A pair of angular contact bearings takes the thrust of a small ball screw. We need the piece that holds their outer rings in the motor housing.

The outer rings are 22 mm across, and their end face is flat from 17.2 mm outward. They stand 0.1 to 0.3 mm proud of the housing's face. That face is 41 mm across and has four M3 threads, 6.5 mm deep, on a 31 mm circle at 90°. A spacer 12 mm across turns in the middle. The motor's coils begin 8 mm behind the rings' face.

Thrust reaches 190 N in use, and about 670 N when a runaway carriage is stopped and the rotor's inertia comes through the screw. It acts both ways. The space is dry and warm. Make 2,400 a year.

All the threads lie in one plane and the rings need only a flat face, so a flat ring is enough. It is cut by laser from 2.5 mm C45, tumbled and zinc plated.

The bore is 17.5 mm. It covers the outer ring's face and leaves 2.75 mm all round the turning spacer. The outside is 40 mm, which fits the 41 mm recess. Four 3.4 mm holes take the M3 screws.

The rings stand proud, so the retainer bears on them before it can touch the housing, and the screws' force goes into the bearings. A cut through two opposite holes leaves 15.7 mm of width. There 670 N on a lever of 5.8 mm gives 6 x 670 x 5.8 / (π x 15.7 x 2.5²) = 76 MPa. The screws have to clamp harder than that, and the steel sees all of their force. At the usual 1 N m for M3, the four would pull with 4 x 1 / (0.2 x 0.003) = 6,700 N, ten times the load, and bend the ring. So they must be tightened to 0.3 N m only, with threadlocker. That gives 4 x 0.3 / (0.2 x 0.003) = 2,000 N, three times the load, and 76 x 2,000 / 670 = 227 MPa in the steel, where normalised C45 yields at about 340 MPa. With low button heads, the stack stays well short of the coils.

CAD program (CadQuery, mm):

```python
"""Bearing retainer."""

import cadquery as cq

CLEAR = {2: 2.4, 3: 3.4, 4: 4.5}
RETAINER_D = 40
RETAINER_BORE = 17.5
RETAINER_T = 2.5
RETAINER_CIRCLE = 15.5
RETAINER_HOLES = [(RETAINER_CIRCLE * u, RETAINER_CIRCLE * v) for u, v in ((1, 0), (0, 1), (-1, 0), (0, -1))]

retainer = (
    cq.Workplane("XY")
    .circle(RETAINER_D / 2)
    .circle(RETAINER_BORE / 2)
    .pushPoints(RETAINER_HOLES)
    .circle(CLEAR[3] / 2)
    .extrude(RETAINER_T)
)

result = retainer
```
